Design the top skin of a palm-sized indoor quadcopter, 200,000 a year. It must survive 1 m falls.

Datum: rotor-pattern centre, z up from the ground, nose toward −y, mm.

- Rotors at (±40, ±27). Guards are 56 outside, 46 in the bore, rim at z 27.
- The frame meets you at z 25.3 round the 29-wide fuselage and z 22.3 in the bores. A light band fills the outside between.
- Screws, 1.4, rise from seats at least 2.9 wide at z 20.6: (±16.7, −41), (±30.5, 0), (±16.7, 40.6), and 25.25 from each rotor axis at 0° and 70° (front), 20° and −50° (rear), from outboard toward that end.
- LED strips stand at radius 26.85.
- The nose cover ends at y −7, crown z 38.4.
- A power switch's plunger tops out at (0, 2.4, 28) and travels 0.25.
- A window, 11 × 14 × 1, top centre (0, 18.6, 36.9), slopes 6.5°; end hooks catch 5.5 down.

The skin has to be light, take knocks and give a finger access to the switch. Polypropylene does all three, and 200,000 a year justifies an injection mould with a straight pull. Walls are 0.8 mm.

The power button is part of the skin: a round tab, 8.6 mm across, freed by a 0.45 mm slit except at a 5.6 mm neck. Its stem ends at z 28.2, so 0.2 mm of play keeps it off the switch. A full press moves the stem 0.45 mm at 6.9 mm from the neck's root, a bend of under 4°.

Each guard's skin falls as a bell mouth from the rim into the bore and blends into the fuselage. Fourteen 2.8 mm bosses reach down to the frame's seats. Those in the guards have a flat that clears the LED strip by 0.4 mm, and all have a lead-in.

The window drops into a framed recess with 0.9 mm side ledges. Two end walls run down to give its hooks an edge.

The model, in CadQuery:

```python
"""Upper shell."""

import math
import cadquery as cq

WALL = 0.8  # PP shells
BOSS_DRAFT = 1.4
ROTOR_X, ROTOR_Y = 40, 27
RING_R, BORE_R = 28, 23
KEEL_Z, FLOOR_Z, RING_SEAM_Z, THROAT_Z, SEAM_Z, RIM_Z = 14.6, 18.4, 22.3, 23.3, 25.3, 27
DECK_Z = FLOOR_Z + WALL
NOOK_R = 1.2
GUSSET_R = 2
RIM_BEVEL = 0.6
GUSSET_Y = {-1: 46.5, 1: 43.8}
WING_ROOT_X = 10.5
BLEND = 5
WEB_STEP = 15
WEB_ROWS = [(110, 4.3, 29), (125, 4.3, 31), (140, 4.6, 36), (155, 6, 35), (170, 8, 31), (185, 10, 31), (200, 12, 33),
            (215, 13.5, 39), (230, 11.5, 39), (245, 6.8, 32), (260, 4.5, 29), (275, 4.3, 29), (290, 4.3, 31), (305, 4.3, 29)]
HULL_ROWS = [(-54, 13.3, 10.3, 35.8, 36.3), (-28, 14.4, 11, 37.3, 38.1), (-2, 14.6, 11, 36.9, 38.3), (24, 14.6, 10.9, 34.6, 36.1), (50, 14.2, 9, 30.4, 31)]
TAIL_CORNER, TAIL_Y = (8.5, 49), 49.9
NOSE_EDGE = [(-39, 38.9), (-43.5, 37.2), (-47.7, 35.6), (-50.9, 33), (-52.6, 29), (-53, 25.3), (-52.7, 21), (-51.8, 18.8)]
NOSE_FLANK = [(-36, 37.5), (-41, 34.8), (-45, 32.6), (-48.3, 30.4), (-50, 27.8), (-50.4, 25.3), (-50.2, 21.5), (-49.8, 19.3)]
CHIN_Y = -43.3
COVER_Y, SEAM_GAP = -7, 0.2
COVER_EDGE = [(13.9, -60), (13.9, -47.5), (14.3, -40), (14.7, -27), (14.9, COVER_Y)]
BUTTON_Y, BUTTON_R, BUTTON_NECK, BUTTON_END_Y = 4.4, 4.3, 5.6, 9.3
BUTTON_SLIT = 0.45  # the button is a tab of the shell, which bends at its neck
SWITCH_Y = 2.4
BUTTON_PLAY = 0.2
WINDOW_Y, WINDOW_W, WINDOW_L, WINDOW_T, WINDOW_FRAME, WINDOW_SLOPE = 18.6, 11, 14, 1, 1.1, 6.5
HOOK_L = 5.5
PILOT_D = 1.1
BOSS_D = 2.8
FOOT_R = 25.25
LEG_BEARING = 20  # of the outboard boss on each rear guard
FOOT_BEARINGS = {-1: (0, 70), 1: (LEG_BEARING, -50)}
BOSS_Z = 20.6
WEB_SCREWS = [(16.7, -41), (30.5, 0), (16.7, 40.6)]
BOSS_FLAT, LEAD_IN = 1.2, 0.3  # the flat keeps a guard's boss 0.4 clear of the LED strip
PCB_T = 0.8
BOARD_Z = 22.2
BOARD_TOP = BOARD_Z + PCB_T
SWITCH_H = 5
CORNERS = [(1, -1), (1, 1), (-1, 1), (-1, -1)]


def slab(x0, x1, y0, y1, z0, z1, draft=0):
    """A block from its root at z0 to its tip at z1, which is smaller by the draft."""
    (x0, x1), (y0, y1), lean = sorted((x0, x1)), sorted((y0, y1)), abs(z1 - z0) * math.tan(math.radians(draft))
    if not draft:
        return cq.Solid.makeBox(x1 - x0, y1 - y0, abs(z1 - z0), cq.Vector(x0, y0, min(z0, z1)))
    ends = [
        cq.Wire.makePolygon([cq.Vector(*p, z) for p in ((x0 + e, y0 + e), (x1 - e, y0 + e), (x1 - e, y1 - e), (x0 + e, y1 - e))], close=True)
        for z, e in ((z0, 0), (z1, lean))
    ]
    return cq.Solid.makeLoft(ends, True)


def pin(x, y, z0, z1, d, draft=0):
    """A round boss or hole from its root at z0 to its tip at z1."""
    root, way, high = cq.Vector(x, y, z0), cq.Vector(0, 0, z1 - z0), abs(z1 - z0)
    if draft:
        return cq.Solid.makeCone(d / 2, d / 2 - high * math.tan(math.radians(draft)), high, root, way)
    return cq.Solid.makeCylinder(d / 2, high, root, way)


def group(shapes):
    return cq.Workplane().newObject(shapes)


def paired(*spots):
    return [(side * x, y) for x, y in spots for side in (1, -1)]


def on_ring(side, end, r, bearing, z=0):
    """A place on a guard, with its x pointing away from the rotor."""
    dx, dy = side * math.cos(math.radians(bearing)), end * math.sin(math.radians(bearing))
    return cq.Location(cq.Vector(side * ROTOR_X + r * dx, end * ROTOR_Y + r * dy, z), cq.Vector(0, 0, 1), math.degrees(math.atan2(dy, dx)))


FEET = [on_ring(side, end, FOOT_R, bearing) for side, end in CORNERS for bearing in FOOT_BEARINGS[end]]


def station(y):
    """The fuselage's section at y, on a fair curve through its rows."""
    weights = [math.prod((y - b[0]) / (a[0] - b[0]) for b in HULL_ROWS if b is not a) for a in HULL_ROWS]
    return [sum(w * row[k] for w, row in zip(weights, HULL_ROWS)) for k in range(1, 5)]


def web_row(bearing):
    rows = [WEB_ROWS[0], *WEB_ROWS, WEB_ROWS[-1], WEB_ROWS[-1]]
    k, t = divmod(min(max(bearing - WEB_ROWS[0][0], 0) / WEB_STEP, len(WEB_ROWS) - 1), 1)
    weights = ((1 - t) ** 3, 3 * t ** 3 - 6 * t * t + 4, -3 * t ** 3 + 3 * t * t + 3 * t + 1, t ** 3)
    return [sum(w * row[i] for w, row in zip(weights, rows[int(k):])) / 6 for i in (1, 2)]


def wing_z(x, y):
    """Height of the skin over the rear left guard: its bell mouth, blended into the fuselage's flank."""
    dx, dy = x - ROTOR_X, y - ROTOR_Y
    bell = web_row(math.degrees(math.atan2(dy, dx)) % 360)[0]
    z = RIM_Z - (RIM_Z - THROAT_Z) * max(1 - (math.hypot(dx, dy) - BORE_R) / bell, 0) ** 2
    base, shoulder, high, _ = station(y)
    flank = SEAM_Z + 0.6 * (base + 0.5 - x) * (high - SEAM_Z) / (base - shoulder)
    return max(z, flank) + max(BLEND - abs(z - flank), 0) ** 2 / (4 * BLEND)


def wing_section(bearing, wall):
    c, s, start, reach = math.cos(math.radians(bearing)), math.sin(math.radians(bearing)), BORE_R - 0.3, web_row(bearing)[1]
    points = []
    for k in range(13):
        r = start + (reach - start) * k / 12
        x, y = ROTOR_X + r * c, ROTOR_Y + r * s
        slopes = [(wing_z(x + dx, y + dy) - wing_z(x - dx, y - dy)) / 0.02 for dx, dy in ((0.01 * c, 0.01 * s), (-0.01 * s, 0.01 * c))]
        points.append(cq.Vector(x, y, wing_z(x, y) - wall * math.hypot(1, *slopes)))
    under = [cq.Vector(p.x, p.y, FLOOR_Z) for p in (points[-1], points[0])]
    top = cq.Edge.makeSpline(points, parameters=list(range(13)))
    return cq.Wire.assembleEdges([top, *cq.Wire.makePolygon([points[-1], *under, points[0]]).Edges()])


def wing_outline(inset, z):
    """The left pair of guards in plan: gusset, cove, ring, nook, ring, cove, gusset."""
    nook = cq.Vector(ROTOR_X + math.sqrt((RING_R + NOOK_R) ** 2 - ROTOR_Y ** 2), 0, z)
    edges, ends = [], []
    for end in (-1, 1):
        hub, y = cq.Vector(ROTOR_X, end * ROTOR_Y, z), GUSSET_Y[end]
        cove = cq.Vector(ROTOR_X - math.sqrt((RING_R + GUSSET_R) ** 2 - (y + GUSSET_R - ROTOR_Y) ** 2), end * (y + GUSSET_R), z)
        root, a = cq.Vector(WING_ROOT_X - inset / 4, end * (y - inset), z), cq.Vector(cove.x, end * (y - inset), z)
        b, c = (hub + (p - hub).normalized() * (RING_R - inset) for p in (cove, nook))
        edges += [
            cq.Edge.makeLine(root, a),
            cq.Edge.makeTangentArc(a, cq.Vector(1, 0, 0), b),
            cq.Edge.makeThreePointArc(b, hub + cq.Vector(RING_R - inset, 0, 0), c),
        ]
        ends.append((root, c))
    edges += [
        cq.Edge.makeThreePointArc(ends[0][1], nook - cq.Vector(NOOK_R + inset, 0, 0), ends[1][1]),
        cq.Edge.makeLine(ends[0][0], ends[1][0]),
    ]
    return cq.Wire.assembleEdges(edges)


def wing_plate(inset, z0, z1):
    return cq.Solid.extrudeLinear(cq.Face.makeFromWires(wing_outline(inset, z0)), cq.Vector(0, 0, z1 - z0))


def upper_wing(wall=0):
    """The top of the left guards and their web; with a wall, the room under it."""
    if wall:
        steps = ((wall, DECK_Z), (wall + 0.1, RIM_Z - RIM_BEVEL), (wall + RIM_BEVEL + 0.1, RIM_Z + 0.1), (wall + 1.2, 39))
    else:
        steps = ((0, SEAM_Z), (0.02, RIM_Z - RIM_BEVEL), (RIM_BEVEL + 0.1, RIM_Z + 0.1), (1.2, 39))
    plan = cq.Workplane(obj=cq.Solid.makeLoft([wing_outline(*step) for step in steps], True))
    if not wall:
        plan = plan.union(wing_plate(1.5, RING_SEAM_Z, SEAM_Z))
    sections = [wing_section(bearing, wall) for bearing in range(95, 321, 5)]
    rest = cq.Solid.revolve(cq.Face.makeFromWires(sections[-1]), 135, cq.Vector(ROTOR_X, ROTOR_Y, 0), cq.Vector(ROTOR_X, ROTOR_Y, 1))
    ring = (
        cq.Workplane(obj=cq.Solid.makeLoft(sections))
        .union(rest)
        .intersect(slab(0, 80, 0, 70, 0, 40))
        .cut(pin(ROTOR_X, ROTOR_Y, 0, 40, 2 * (BORE_R + wall)))
    )
    return ring.union(ring.mirror("XZ")).intersect(plan)


def hull_section(y, wall):
    base, shoulder, high, crown = station(y)
    lean = (base - shoulder) / (high - SEAM_Z)
    base, high, crown = base - wall * math.hypot(1, lean), high - wall, crown - wall
    shoulder, keel = base - lean * (high - SEAM_Z), base - 0.3
    section = (
        cq.Workplane("XZ", origin=(0, y, 0))
        .moveTo(-shoulder, high)
        .threePointArc((0, crown), (shoulder, high))
        .lineTo(base, SEAM_Z)
        .lineTo(keel, KEEL_Z - 3)
        .lineTo(-keel, KEEL_Z - 3)
        .lineTo(-base, SEAM_Z)
        .close()
        .val()
    )
    return section.fillet2D(1.1 - wall, [v for v in section.Vertices() if v.Center().z > high - 0.01])


def nose_section(x, profile):
    points = [cq.Vector(x, *p) for p in profile]
    rest = [points[-1], *[cq.Vector(x, *p) for p in ((CHIN_Y, KEEL_Z), (60, KEEL_Z), (60, 45), (-25, 45))], points[0]]
    edge = cq.Edge.makeSpline(points, parameters=list(range(len(points))))
    return cq.Wire.assembleEdges([edge, *cq.Wire.makePolygon(rest).Edges()])


def tail_outline(z, half, forward, front, wall=0):
    """A plan with the tail's bevelled corners and bowed end, moved forward."""
    half, x, y = half - wall, TAIL_CORNER[0] - 0.4 * wall, TAIL_CORNER[1] - forward - 1.05 * wall
    points = [cq.Vector(*p, z) for p in ((-x, y), (-half, y + x - half), (-half, front + wall), (half, front + wall), (half, y + x - half), (x, y))]
    bow = cq.Edge.makeThreePointArc(points[-1], cq.Vector(0, TAIL_Y - forward - 1.05 * wall, z), points[0])
    return cq.Wire.assembleEdges([*cq.Wire.makePolygon(points).Edges(), bow])


def hull(wall=0):
    """The fuselage; with a wall, the room in it, which runs out at the nose."""
    tail = cq.Solid.makeLoft([tail_outline(z, 17, forward, -60, wall) for z, forward in ((10, 0.8), (SEAM_Z, 0), (40, 3))], True)
    body = cq.Workplane(obj=cq.Solid.makeLoft([hull_section(y, wall) for y in range(-54, 51, 13)])).intersect(tail)
    if wall:
        return body
    nose = [nose_section(x, p) for x, p in ((-14.8, NOSE_FLANK), (-10, NOSE_EDGE), (10, NOSE_EDGE), (14.8, NOSE_FLANK))]
    return body.intersect(cq.Solid.makeLoft(nose, True))


def cover_zone(gap=0):
    edge = [(x + gap / 2, y + gap) for x, y in COVER_EDGE]
    return cq.Workplane("XY", origin=(0, 0, SEAM_Z - 10 * gap)).polyline([*edge, *[(-x, y) for x, y in edge[::-1]]]).close().extrude(20)


def button_tab(grow=0):
    """A prism over the power button and its neck."""
    length = BUTTON_END_Y - BUTTON_Y
    neck = cq.Workplane("XY", origin=(0, BUTTON_Y + length / 2, 33)).rect(BUTTON_NECK + 2 * grow, length).extrude(9)
    return cq.Workplane("XY", origin=(0, BUTTON_Y, 33)).circle(BUTTON_R + grow).extrude(9).union(neck)


def button_slit():
    """The cut round the power button, which leaves its neck fast to the shell."""
    return button_tab(BUTTON_SLIT).cut(button_tab())


def power_sign():
    """The ring and bar sunk in the button."""
    sign = cq.Workplane(cq.Plane((0, BUTTON_Y, BUTTON_Z - 0.2), (1, 0, 0), (0, 0.04, 1)))
    wires = [
        sign.circle(2.5).val(),
        sign.circle(1.9).val(),
        sign.moveTo(0, -1.5).rect(1.8, 3).val(),
        sign.moveTo(0, -1.1).rect(0.6, 3).val(),
    ]
    disc, core, gap, bar = [cq.Solid.extrudeLinear(cq.Face.makeFromWires(wire), cq.Vector(0, 0, 2)) for wire in wires]
    return [disc.cut(core, gap), bar]


BUTTON_Z = station(BUTTON_Y)[3]
WINDOW_Z = station(WINDOW_Y)[3] + 0.1


def window_top(y):
    return WINDOW_Z - (y - WINDOW_Y) * math.tan(math.radians(WINDOW_SLOPE))


def hook_z(end):
    return window_top(WINDOW_Y + end * WINDOW_L / 2) - HOOK_L


def pane(w, length, low, high, r=0.5):
    """An upright prism between two heights over the window's sloping face."""
    slope = cq.Location(cq.Vector(0, WINDOW_Y, WINDOW_Z), cq.Vector(1, 0, 0), -WINDOW_SLOPE)
    layer = slab(-20, 20, -20, 20, low, high).moved(slope)
    return cq.Workplane("XY", origin=(0, WINDOW_Y, 25)).rect(w, length).extrude(20).edges("|Z").fillet(r).intersect(layer)


def window_recess():
    return pane(WINDOW_W + 0.2, WINDOW_L + 0.2, -WINDOW_T, 3, 0.6)


def top_skin():
    wing = upper_wing()
    return hull().intersect(slab(-20, 20, -60, 60, SEAM_Z, 45)).union(wing).union(wing.mirror("YZ"))


def top_room():
    wing = upper_wing(WALL)
    return hull(WALL).union(wing).union(wing.mirror("YZ"))


def shell_boss(top):
    """A screw boss of the upper shell, with a lead-in at its end."""
    r = BOSS_D / 2
    section = [(0, BOSS_Z), (r - 0.2, BOSS_Z), (r, BOSS_Z + 2 * LEAD_IN), (r + (top - BOSS_Z - 2 * LEAD_IN) * math.tan(math.radians(BOSS_DRAFT)), top), (0, top)]
    return cq.Workplane("XZ").polyline(section).close().revolve(360, (0, 0, 0), (0, 1, 0))


def shell_bosses(top):
    flat = (
        cq.Workplane("XZ")
        .polyline([(BOSS_FLAT - 0.03, BOSS_Z), (BOSS_FLAT + 0.1, 33), (3, 33), (3, BOSS_Z)])
        .close()
        .extrude(2, both=True)
    )
    boss = shell_boss(top)
    guard_boss = boss.cut(flat)
    return [guard_boss.val().moved(foot) for foot in FEET] + [boss.val().moved(cq.Location(cq.Vector(*spot, 0))) for spot in paired(*WEB_SCREWS)]


hook_ys = [WINDOW_Y + end * (WINDOW_L / 2 + 0.1) for end in (-1, 1)]
bosses = [foot.toTuple()[0][:2] for foot in FEET] + paired(*WEB_SCREWS)
inside = shell_bosses(33) + [slab(-1.8, 0, -1.1, 1.1, 28, RING_SEAM_Z, BOSS_DRAFT).moved(foot) for foot in FEET]
inside += [pin(0, BUTTON_Y, BUTTON_Z - WALL - 0.3, 40, 2 * BUTTON_R - 2), pane(WINDOW_W + 1.8, WINDOW_L + 1.8, -WINDOW_T - WALL, 3).val()]
inside += [slab(-3, 3, y - end * 0.02, y + end * 1.05, 39, hook_z(end), 0.6) for end, y in zip((-1, 1), hook_ys)]
# Tapered pilots core the bosses up to the skin; those in the rear gussets go right through
pilots = [
    pin(x, y, BOSS_Z, 28 if (abs(x), y) == WEB_SCREWS[2] else wing_z(abs(x), abs(y)) - 1.5 * WALL, PILOT_D + 0.1, BOSS_DRAFT)
    for x, y in bosses
]

result = (
    top_skin()
    .union(pane(WINDOW_W + 2 * WINDOW_FRAME, WINDOW_L + 2 * WINDOW_FRAME, -1.1, 0.3, 1))
    .cut(top_room().cut(group(inside)))
    .union(group(shell_bosses(RING_SEAM_Z)))
    .union(pin(0, SWITCH_Y, BUTTON_Z - WALL, BOARD_TOP + SWITCH_H + BUTTON_PLAY, 1.8, 0.7))  # the button's stem
    .cut(cover_zone(SEAM_GAP))
    .cut(button_slit())
    .cut(group(power_sign()))
    .cut(window_recess())
    .cut(pane(WINDOW_W - 1.6, WINDOW_L + 0.2, -WINDOW_T - WALL - 0.2, 3, 0.3))
    .cut(group(pilots))
)
```
